A 3.5 kg switch is pushed straight onto an IEC 60715 rail and held there only by four sliding latches, 80,000 a year, which a screwdriver pulls outward and which must stay open by themselves while the unit is lifted off. From the rail's middle and the mounting face, the rail's edge lies 17.5 mm out, its 1 mm lip rests against a face 4 mm forward, and the unit's weight pulls on an upper latch with an estimated 15 N. Each latch slides 5 mm in a polyamide groove 10.4 mm wide and 4 mm deep, over lips 1.4 mm high that leave 7.8 mm between them; a fixed 4 mm pin stands 47 mm out, a spring of 2.8 mm diameter, 18 mm long when fitted, pushes inward from it with 3.5 N, and a post beside the groove, 60.4 to 61.4 mm out and 2.5 to 4 mm forward, can serve as a catch.

Snapping on, holding and staying open are all built into one flat moulding, 10 mm wide and 3.6 mm thick. Acetal slides on polyamide without grease and is springy enough for the catch.

The nose reaches 2.2 mm behind the rail's edge and leaves 1.2 mm for the 1 mm lip. A slope on its rear lets the rail push the latch aside. A narrower keel, 7.4 mm wide, runs between the groove's lips, which keep the latch from falling out. The pin passes through a slot that limits travel to 5 mm, and the spring lies in a pocket in line with it.

A slit frees an arm 1.3 mm wide and 7.7 mm long. Its 0.7 mm nose springs past the post and holds the latch about 4 mm out, well clear of the rail. The arm bends 0.5 mm, a strain of about 1.5 x 1.3 x 0.5 / 6.5² = 2.3%, which acetal bears. The screwdriver enters an eye of 5.8 x 3.5 mm near the outer end.

The part in build123d (millimetres):

```python
"""Rail latch."""

from build123d import *

RAIL_Y, RAIL_Z = 17.65, 4  # recess for the IEC 60715 hat rail 35 x 7.5
WALL = 2
THIN = 1.5
DRAFT = 0.5
GAP = 0.1
EDGE_R = 0.5
JOURNAL_PLAY = 0.25
LATCH_W, LATCH_TIP, LATCH_TOP, LATCH_NOSE, LATCH_TRAVEL = 10, 15.3, 67.5, 2.2, 5
LATCH_EYE_W, LATCH_EYE_Y, LATCH_R = 5.8, (61, 64.5), 1.5
LATCH_KEEL_X, LATCH_KEEL_Y, LATCH_LEAD, RAIL_LIP, LATCH_CORE_X = 3.7, 59.5, 2.4, 1.2, 2
LATCH_PIN_Y = 47
LATCH_PIN_D = 4
LATCH_SEAT_Y = 27
LATCH_SPRING_Z = 2.5
LATCH_STEP = 1.6
DETENT_Y = (51, 58.7)
DETENT_SLIT = 1
DETENT_Z = 2.7
DETENT_NOSE = ((0, -1.7), (0.7, -1.3), (0.7, -1.2), (0, 0))  # X and Y from the arm's outer corner
LATCH_SPRING = (0.35, 2.8, 20, 25)


def rect(x0, x1, y0, y1, r=0):
    with BuildSketch() as sketch:
        with Locations(((x0 + x1) / 2, (y0 + y1) / 2)):
            Rectangle(abs(x1 - x0), abs(y1 - y0))
        if r:
            fillet(sketch.vertices(), r)
    return sketch.sketch


def slot(d, start, end):
    with BuildSketch() as sketch:
        SlotCenterPoint(((start[0] + end[0]) / 2, (start[1] + end[1]) / 2), end, d)
    return sketch.sketch


def outline(*corners, r=0):
    anticlockwise = sum(a[0] * b[1] - a[1] * b[0] for a, b in zip(corners, corners[1:] + corners[:1])) > 0
    with BuildSketch() as sketch:
        Polygon(*(corners if anticlockwise else corners[::-1]), align=None)
        if r:
            fillet(sketch.vertices(), r)
    return sketch.sketch


def prism(sketch, start, end, plane=Plane.XY, mode=Mode.ADD):
    """Straight extrusion between two offsets of a plane."""
    add(extrude(plane.offset(start) * sketch, end - start, dir=plane.z_dir, mode=Mode.PRIVATE), mode=mode)


def pierce(sketch, start, end, plane=Plane.XY):
    prism(sketch, start, end, plane, Mode.SUBTRACT)


def tapered(sketch, root, tip, draft=DRAFT, plane=Plane.XY, r=0, tip_r=0):
    """Drafted extrusion: the sketch's size at its root, narrower toward its tip; r rounds its corners, tip_r the rim of its tip."""
    body = extrude(sketch, abs(tip - root), taper=draft, mode=Mode.PRIVATE)
    if r:
        body = body.fillet(r, body.edges().group_by(Axis.Z)[1])
    if tip_r:
        body = body.fillet(tip_r, body.edges().group_by(Axis.Z)[-1])
    return plane.offset(root) * (body if tip > root else body.mirror(Plane.XY))


def pad(sketch, root, tip, draft=DRAFT, plane=Plane.XY, mode=Mode.ADD, **radii):
    add(tapered(sketch, root, tip, draft, plane, **radii), mode=mode)


def pocket(sketch, mouth, floor, draft=DRAFT, plane=Plane.XY, **radii):
    pad(sketch, mouth, floor, draft, plane, Mode.SUBTRACT, **radii)


x, back, front, spring = LATCH_W / 2, 2 * GAP, RAIL_Z - 2 * GAP, LATCH_SPRING[1] / 2 + GAP / 2
(root, end), slit = DETENT_Y, LATCH_KEEL_X - DETENT_SLIT
with BuildPart() as latch:
    prism(rect(-x, x, LATCH_TIP, LATCH_TOP, LATCH_R), LATCH_STEP, front)
    prism(rect(-LATCH_KEEL_X, LATCH_KEEL_X, LATCH_TIP, LATCH_KEEL_Y), back, LATCH_STEP)
    pierce(rect(-LATCH_EYE_W / 2, LATCH_EYE_W / 2, *LATCH_EYE_Y, EDGE_R), back, front)
    # Nose behind the lip of the IEC 60715 rail, with its lead-in
    pierce(rect(-x, x, 0, RAIL_Y + GAP), RAIL_Z - RAIL_LIP, front)
    pierce(outline((LATCH_TIP, back), (LATCH_TIP + LATCH_LEAD, back), (LATCH_TIP, LATCH_NOSE)), -x, x, Plane.YZ)
    pocket(slot(LATCH_PIN_D + JOURNAL_PLAY, (0, LATCH_PIN_Y - LATCH_TRAVEL + GAP), (0, LATCH_PIN_Y - GAP)), front, back)
    pierce(rect(-spring - GAP, spring + GAP, LATCH_SEAT_Y, LATCH_PIN_Y - LATCH_TRAVEL), LATCH_SPRING_Z - spring, front)
    pierce(rect(-LATCH_CORE_X, LATCH_CORE_X, RAIL_Y + 2.5, LATCH_SEAT_Y - WALL, EDGE_R), LATCH_STEP, front)  # coring
    pierce(rect(-LATCH_CORE_X, slit - THIN, root, LATCH_KEEL_Y - WALL, EDGE_R), LATCH_STEP, front)
    # Pulled right out, the nose of this arm drops behind a post of the base; a push on the eye frees it
    pocket(rect(slit, LATCH_KEEL_X, root, end + DETENT_SLIT) + rect(slit, x + 1, end, end + DETENT_SLIT), front, back)
    pierce(rect(slit, x, root, end + DETENT_SLIT), back, LATCH_STEP)
    with Locations((x, end)):
        prism(outline(*DETENT_NOSE), DETENT_Z, front)

result = latch.part
```
